- Middle of a spray robot's lower arm; 80 a year.
- Datum: lower joint's centre. x up the arm, y left, z back, in mm.
- Joints at x 0 and 642: twelve M8 on a 218 square, 0 and ±72 from mid-side; 8 mm dowels at (97, 97) and (−97, −97).
- Dosing pump: 104 × 80 flange at (342, 44, 15), M5 at ±44, ±32; head leftward, 60 × 120 servo rightward.
- The head may leak paint. Cables, on M6 clamps at (267/487, 26, −3), need purged air.
- Hand access to pump and servo.
- Outside screws: valve plate M6 (13/629, ±36, 119); conduit clamp M6 (116/168, 104, −45); clamp plate M6 (13, 122, ±56); comb M6 (629, 122, ±56); hose plate M4 (445/529, 100, −48), with a 23 mm spigot midway between them; air elbow M5 (261, 103, −85); name plate M3 (112, −100, 35) and (132, −100, −35); accessories M5 (13, ±16/±48, −122).
- Label field on the front: 195 × 96, centred at x 317.
- Peak bending 7.8 kN m, front to back.

This is a beam, a cable duct and a pump housing in one, so a cored casting suits it. At 80 a year sand moulds are enough, and A356 keeps the arm light.

The middle is a 200 mm square box with 8 mm sides and 7.7 to 9 mm front and back. The side walls lose metal to the access openings, so I count only front and back. At the label recess, where 6.5 mm remains, they carry about 30 MPa at peak.

A 6 mm cast wall closes off a bay round the pump's head, with a drain hole front and back. The pump's flange seals the servo's hole in that wall, so leaked paint can't reach the cables. The left opening serves the bay, the right one the servo.

The ends widen to 244 mm flanges. Pockets behind them let the M8 screws in from outside. One lower dowel hole is round and the other a slot, which absorbs the scatter between them.

CAD program (CadQuery, mm):

```python
"""Arm shell. x counts from 298 mm below the lower joint's centre: take 298 off for the brief's x. y and z are the brief's."""

from math import acos, atan2, cos, hypot, pi, radians, sin, sqrt, tan
import cadquery as cq

DRAFT, STOCK = 1, 3  # degrees on castings; machining stock
PLAY = 0.04
LEAD_IN = 0.8
DOWEL_FLOAT = 1  # how far a dowel may lie from the middle of its slot
UP, DOWN = 1, -1  # the side of a plane that a tool comes from
NEAR, FAR = UP, DOWN  # on planes across y: the robot's right (-y) and left (+y)
PITCH = {3: 0.5, 4: 0.7, 5: 0.8, 6: 1, 8: 1.25, 10: 1.5, 12: 1.75, 16: 2}
TAP_DRILL = {3: 2.5, 4: 3.3, 5: 4.2, 6: 5, 8: 6.8, 10: 8.5, 12: 10.2, 16: 14}
CLEARANCE = {3: 3.4, 4: 4.5, 5: 5.5, 6: 6.6, 8: 9, 10: 11, 12: 13.5, 16: 17.5}
DRILL_POINT = 140


def at_x(x, y=0, z=0):
    return cq.Plane((x, y, z), (0, 1, 0), (1, 0, 0))  # spots are (y, z)


def at_y(y, x=0, z=0):
    return cq.Plane((x, y, z), (1, 0, 0), (0, -1, 0))  # spots are (x, z)


def at_z(z, x=0, y=0):
    return cq.Plane((x, y, z), (1, 0, 0), (0, 0, 1))  # spots are (x, y)


def grid(xs, ys):
    return [(x, y) for x in xs for y in ys]


def corners(x, y):
    return grid((-x, x), (-y, y))


def square_row(line, offsets):
    """Spots along the four sides of a square."""
    return grid((-line, line), offsets) + grid(offsets, (-line, line))


def disc(d, x=0, y=0):
    return [(x, y, d / 2)]


def oblong(w, h, r, x=0, y=0):
    return [(x + i * (w / 2 - r), y + j * (h / 2 - r), r) for i, j in ((1, -1), (1, 1), (-1, 1), (-1, -1))]


def normals(circles):
    """The outward direction of the band from each circle to the next."""
    return [atan2(b[1] - a[1], b[0] - a[0]) - acos((a[2] - b[2]) / hypot(b[0] - a[0], b[1] - a[1])) for a, b in zip(circles, circles[1:] + circles[:1])]


def outline(plane, circles, inset=0, height=0):
    """A band laid anticlockwise round circles (x, y, r), at a height above the plane."""
    sketch = cq.Workplane(plane).workplane(offset=height)
    if len(circles) == 1:
        x, y, r = circles[0]
        return sketch.moveTo(x, y).circle(r - inset)
    ways = normals(circles)

    def rim(c, angle):
        return c[0] + (c[2] - inset) * cos(angle), c[1] + (c[2] - inset) * sin(angle)

    sketch = sketch.moveTo(*rim(circles[0], ways[-1]))
    for a, b, came, goes in zip(circles, circles[1:] + circles[:1], ways[-1:] + ways, ways):
        if a[2]:
            turn = (goes - came) % (2 * pi)
            sketch = sketch.threePointArc(rim(a, came + turn / 2), rim(a, goes))
        sketch = sketch.lineTo(*rim(b, goes))
    return sketch.close()


def prism(plane, circles, start, end, inset=0):
    """An outline extruded between two heights above the plane."""
    return outline(plane, circles, inset, start).extrude(end - start)


def along(circles, x0, x1):
    return prism(at_x(0), circles, x0, x1)


def loft(*outlines):
    return cq.Workplane(obj=cq.Solid.makeLoft([o.val() for o in outlines], True))


def slab(circles, y0, y1, draft):
    """A side outline drawn from y0 out to y1 with draft."""
    lean = abs(y1 - y0) * tan(radians(draft))
    return loft(outline(at_y(y0), circles), outline(at_y(y1), circles, lean))


def section(x, half, r):
    """A rounded square across x whose top and bottom fall away from the parting by the draft."""
    lean = tan(radians(DRAFT))
    y = half - r
    z = half - lean * y - r * hypot(1, lean)
    return outline(at_x(x), [(0, -half, 0), (y, -z, r), (y, z, r), (0, half, 0), (-y, z, r), (-y, -z, r)])


def together(pieces):
    return cq.Workplane().newObject([piece.val() for piece in pieces])


def drilled(plane, way, spots, d, depth, thread=(), sink=0):
    """Like holes that enter at a plane. thread: size and depth."""
    if thread:
        size, deep = thread
        wall = [(size, 2), (size, -deep), (d, -deep)]
    elif sink:
        wall = [(sink + 4, 2), (d, (d - sink) / 2)]
    else:
        wall = [(d, 2)]
    point = d / 2 / tan(radians(DRILL_POINT / 2))
    profile = [(0, 2), *wall, (d, -depth), (0, -depth - point)]
    bit = cq.Workplane("XZ").polyline([(w / 2, z) for w, z in profile]).close().revolve(360, (0, 0, 0), (0, 1, 0))
    if way == DOWN:
        bit = bit.rotate((0, 0, 0), (1, 0, 0), 180)
    return cq.Workplane(plane).pushPoints(spots).eachpoint(lambda loc: bit.val().moved(loc), True)


def tapped(size, plane, way, spots, depth):
    return drilled(plane, way, spots, TAP_DRILL[size], depth + 2 * PITCH[size], thread=(size, depth))


def clear(size, plane, way, spots, thick):
    return drilled(plane, way, spots, CLEARANCE[size], thick + 1)


def reamed(d, plane, way, spots, depth):
    return drilled(plane, way, spots, d, depth, sink=round(d) + 1)


def outward(y, z):
    """The way from a flange's screw to the nearest side."""
    return (y / abs(y), 0) if abs(y) > abs(z) else (0, z / abs(z))


def washer_seats(spots, x, way, washer, r):
    """Flats for a flange's washers, milled from the side into the floors of its screw pockets; way: along x, away from the flange."""
    reach = washer / 2 + 0.5
    seats = []
    for y, z in spots:
        u, v = outward(y, z)
        plane = cq.Plane((x + 4 * way, y - reach * u, z - reach * v), (1, 0, 0), (0, u, v))
        seats.append(prism(plane, oblong(8, washer + 2 * r + 0.2, r), 0, FLANGE_HALF - max(abs(y), abs(z)) + reach))
    return together(seats)


def pockets(spots, d, x0, x1):
    """Grooves for the heads of a flange's screws; they open outward and run out on the taper."""
    grooves = []
    for y, z in spots:
        u, v = outward(y, z)
        grooves.append(along([(y, z, d / 2), (y + 20 * u, z + 20 * v, d / 2 + 2)], x0, x1))
    return together(grooves)


SHELL_FROM, SHELL_TO, FLANGE_HALF, FLANGE_R, SHELL_HALF, FLANGE_THICK = 298, 940, 122, 40, 100, 30
SHELL_SPOTS, SHELL_DOWELS, POCKET_D = square_row(109, (-72, 0, 72)), [(-97, -97), (97, 97)], 17
FLANGE_GRIP = FLANGE_THICK - 2
SHELL_WASHER = (8.4, 15, 1.6)
SHELL_ROWS = [(SHELL_FROM - STOCK, FLANGE_HALF, FLANGE_R), (SHELL_FROM + 25, FLANGE_HALF, FLANGE_R), (SHELL_FROM + 90, SHELL_HALF, 24),
              (SHELL_TO - 92, SHELL_HALF, 24), (SHELL_TO - 25, FLANGE_HALF, FLANGE_R), (SHELL_TO + STOCK, FLANGE_HALF, FLANGE_R)]
SHELL_BORE = oblong(184, 182, 18)
FLANGE_FACE = oblong(264, 264, 50)
FRONT_SPOTS = grid((0,), (-48, -16, 16, 48))  # for accessories
HATCH_SEAT = at_y(-104, 683)
HATCH = oblong(310, 172, 32)
HATCH_RIM = 18
HATCH_SPOTS = grid((-46, 46), (-78, 78)) + corners(139, 70) + grid((-147, 147), (0,))
PUMP_LID_SEAT, PUMP_LID = at_y(SHELL_HALF, 612), oblong(215, 148, 28)
PUMP_LID_SPOTS = corners(92, 60) + grid((0,), (-66, 66))
BAY_FROM, BAY_TO, BAY_DRY, BAY_WALL = 486, 830, 26, 6
BAY = [(max(y, BAY_DRY + BAY_WALL + r), z, r) for y, z, r in SHELL_BORE]
PUMP_Y = 44
PUMP_SEAT = at_y(PUMP_Y, 640, 15)
PUMP_FLANGE = oblong(104, 80, 8)
PUMP_SPOTS = corners(44, 32)
PUMP_SERVO = (60, 120)
SWEEP_X, SWEEP_Y, SWEEP_Z = 559, SHELL_HALF + 3, -85
ARM_STRAPS = [at_y(BAY_DRY, x, -3) for x in (565, 785)]  # the harness clamps
VALVE_PLATE_SPOTS = corners((SHELL_TO - SHELL_FROM) / 2 - 13, 36)
NAME_PLATE_SPOTS = [(-10, 35), (10, -35)]
ARM_CLAMP, LABEL_FIELD = at_y(104, 440, -45), oblong(195, 96, 12, 615)
ARM_CLAMP_SPOTS = grid((-26, 26), (0,))
BRACKET_SPOTS, BRACKET_X = grid((0,), (-56, 56)), (SHELL_FROM + 13, SHELL_TO - 13)
SPARE_PADS = [oblong(30, 24, 4, 790, z) for z in (-6, 56)]
FITTING_SEAT, FITTING_SCREWS = at_y(SHELL_HALF, 785, -48), grid((-42, 42), (0,))


def shell_skin():
    skin = (
        loft(*[section(*row) for row in SHELL_ROWS])
        .cut(pockets(SHELL_SPOTS, POCKET_D, SHELL_FROM + FLANGE_THICK, SHELL_FROM + 100))
        .cut(pockets(SHELL_SPOTS, POCKET_D, SHELL_TO - FLANGE_THICK, SHELL_TO - 100))
        .union(prism(HATCH_SEAT, HATCH, STOCK, STOCK - 22, -1))
        .union(prism(PUMP_LID_SEAT, PUMP_LID, -STOCK, 10 - STOCK))
        .union(prism(ARM_CLAMP, oblong(76, 54, 8), -STOCK, 14 - STOCK))
        .union(slab(disc(15, SWEEP_X, SWEEP_Z), SHELL_HALF - 10, SWEEP_Y, draft=3))
    )
    for pad in SPARE_PADS:
        skin = skin.union(slab(pad, SHELL_HALF - 2, SHELL_HALF + 3, draft=10))
    return skin.cut(prism(at_z(0), LABEL_FIELD, -SHELL_HALF - 1, 2.5 - SHELL_HALF))


def shell_room():
    room = (
        along(SHELL_BORE, SHELL_FROM - 10, SHELL_TO + 10)
        .cut(along(oblong(SHELL_HALF, 2 * SHELL_HALF, 2, BAY_DRY + SHELL_HALF / 2), BAY_FROM - BAY_WALL, BAY_TO + BAY_WALL))
        .union(along(BAY, BAY_FROM, BAY_TO))
        .cut(prism(PUMP_SEAT, PUMP_FLANGE, -STOCK, PUMP_Y - BAY_DRY))
    )
    for seat in ARM_STRAPS:
        room = room.cut(prism(seat, disc(16), 0, -22))
    return (
        room.union(prism(HATCH_SEAT, HATCH, 8, -22, HATCH_RIM + 3))
        .union(prism(PUMP_LID_SEAT, PUMP_LID, -8, 20, 17))
        .union(prism(PUMP_SEAT, disc(PUMP_SERVO[0] + 4), -10, 30))
    )


part = shell_skin().cut(shell_room())

# Flange faces and the seats on the sides
part = (
    part.cut(prism(at_x(SHELL_FROM), FLANGE_FACE, 0, -STOCK))
    .cut(prism(at_x(SHELL_TO), FLANGE_FACE, 0, STOCK))
    .cut(prism(HATCH_SEAT, oblong(316, 190, 34), 0, NEAR * STOCK))
    .cut(prism(PUMP_LID_SEAT, PUMP_LID, 0, FAR * (STOCK + 1), -3))
    .cut(prism(ARM_CLAMP, oblong(90, 70, 12), 0, FAR * STOCK))
    .cut(prism(PUMP_SEAT, PUMP_FLANGE, 0, FAR * STOCK, -1.5))
)
for x in BRACKET_X:
    part = part.cut(prism(at_z(FLANGE_HALF - STOCK, x), oblong(44, 200, 7), 0, STOCK))
part = part.cut(washer_seats(SHELL_SPOTS, SHELL_FROM + FLANGE_GRIP, UP, SHELL_WASHER[1], 2.6))
part = part.cut(washer_seats(SHELL_SPOTS, SHELL_TO - FLANGE_GRIP, DOWN, SHELL_WASHER[1], 2.6))

# The dowel at the first spot centres the joint; the dowel at the second clocks it in this slot, which points at the first
slot_y, slot_z = SHELL_DOWELS[1]
shift = DOWEL_FLOAT / sqrt(2)
dowel_slot = [(slot_y + side * shift, slot_z + side * shift, (8 + PLAY) / 2) for side in (-1, 1)]
part = part.cut(along(dowel_slot, SHELL_FROM + 12, SHELL_FROM))
part = part.cut(loft(outline(at_x(SHELL_FROM + LEAD_IN), dowel_slot), outline(at_x(SHELL_FROM + LEAD_IN - 1), dowel_slot, -1)))

# Holes
for x, way, pins in ((SHELL_FROM, DOWN, SHELL_DOWELS[:1]), (SHELL_TO, UP, SHELL_DOWELS)):
    part = part.cut(clear(8, at_x(x), way, SHELL_SPOTS, FLANGE_THICK)).cut(reamed(8, at_x(x), way, pins, 12))
part = (
    part.cut(tapped(5, at_z(-FLANGE_HALF, BRACKET_X[0]), DOWN, FRONT_SPOTS, 10))
    .cut(tapped(4, HATCH_SEAT, NEAR, HATCH_SPOTS, 14))
    .cut(tapped(4, PUMP_LID_SEAT, FAR, PUMP_LID_SPOTS, 12))
    .cut(tapped(6, at_z(FLANGE_HALF - STOCK, (SHELL_FROM + SHELL_TO) / 2), UP, VALVE_PLATE_SPOTS, 15))
    .cut(tapped(3, at_y(-SHELL_HALF, 420), NEAR, NAME_PLATE_SPOTS, 10))
    .cut(tapped(6, ARM_CLAMP, FAR, ARM_CLAMP_SPOTS, 15))
    .cut(tapped(4, FITTING_SEAT, FAR, FITTING_SCREWS, 11))
    .cut(drilled(FITTING_SEAT, FAR, [(0, 0)], 24, 10))
    .cut(tapped(5, PUMP_SEAT, FAR, PUMP_SPOTS, 13))
    .cut(tapped(5, at_y(SWEEP_Y, SWEEP_X, SWEEP_Z), FAR, [(0, 0)], 18))
)
for way in (UP, DOWN):  # the bay's drains
    part = part.cut(drilled(at_z(way * SHELL_HALF, BAY_FROM + 4.5), way, [(0, BAY_DRY + 26)], 8, 11))
for seat in ARM_STRAPS:
    part = part.cut(tapped(6, seat, NEAR, [(0, 0)], 15))
for x in BRACKET_X:
    for way in (NEAR, FAR):
        part = part.cut(tapped(6, at_y(-way * FLANGE_HALF, x), way, BRACKET_SPOTS, 14))

result = part
```
